A sailplane drone's inner wing panel bends about a spar with one flange under the upper skin and one over the lower; this part is that flange, and the same part should serve top and bottom, left and right. It is glued to the skin's flat inner face on one side and to a 3 mm plywood web on the other, whose middle runs from 109 mm ahead of the hinge line at the root to 108 mm at the outer end. The space between the panel's end plates is 948 mm long. At 3 g it carries 4.9 kN, in tension or compression, 225 mm from the root where the wing's joiner ends, and 2.5 kN at 833 mm. Every 0.1 mm of its thickness brings the flanges nearer together in a wing only 26 to 30 mm thick. We need 160 a year.

In so thin a wing the flange has to be strong for its thickness, so I use 7075-T6 sheet, 1.2 thick. Plywood would need several times the depth and would lose lever arm.

The force halves on the way out, and the width follows it: 30 at the root, 16 at the end. At 225 the section is 26.7 × 1.2, or 32 mm², and 4.9 kN gives 153 MPa. At 833 it is 17.8 × 1.2, and 2.5 kN gives about 117 MPa. Yield is about 500, and the wide glued faces keep the thin strip from buckling.

It stays a flat trapezium with straight edges and no holes. A laser cuts it from sheet, and turning it over gives the other hand, so one part fills all four places.

Glue holds poorly on bare aluminium, so the whole strip is anodised. The order must say unsealed, because sealing closes the pores that the glue grips; the strip is then kept clean and dry, and glued soon after. It has no threads or bare contacts, and nothing needs masking.

The model, in build123d:

```python
"""Inner spar cap."""

from functools import cache
from build123d import *

SEAM = 0.09  # half the glue line between two trimmed edges
ROOT_Y = 100
INNER = dict(start=ROOT_Y, length=953, thick=(30, 26), front=(124, 116), rear=(94, 100), cap=1.2, web=3, flange=3, ribs=(300, 520, 720))
OUTER = dict(start=1053, length=1105, thick=(26, 15), front=(116, 96), rear=(100, 90), cap=0.8, web=2, flange=0, ribs=(200, 420, 600, 820, 970))
PANELS = {"inner": INNER, "outer": OUTER}
FLANGE = 2


def plate(face, thick):
    """A piece of sheet about its middle plane."""
    with BuildPart() as part:
        extrude(face, amount=thick / 2, both=True)
    return part.part


def along(panel, size, y):
    root, end = PANELS[panel][size]
    return root + (end - root) * y / PANELS[panel]["length"]


def span_of(panel):
    """Where the skins and spars of a panel begin and end."""
    return FLANGE + SEAM, PANELS[panel]["length"] - PANELS[panel]["flange"] - SEAM


def spar_cap(panel):
    a, b = span_of(panel)
    with BuildSketch() as plan:
        Polygon(*[(along(panel, size, y), y) for size, y in (("rear", a), ("front", a), ("front", b), ("rear", b))], align=None)
    return plate(plan.sketch, PANELS[panel]["cap"])


@cache
def make_inner_spar_cap():
    return spar_cap("inner")


result = make_inner_spar_cap()
```
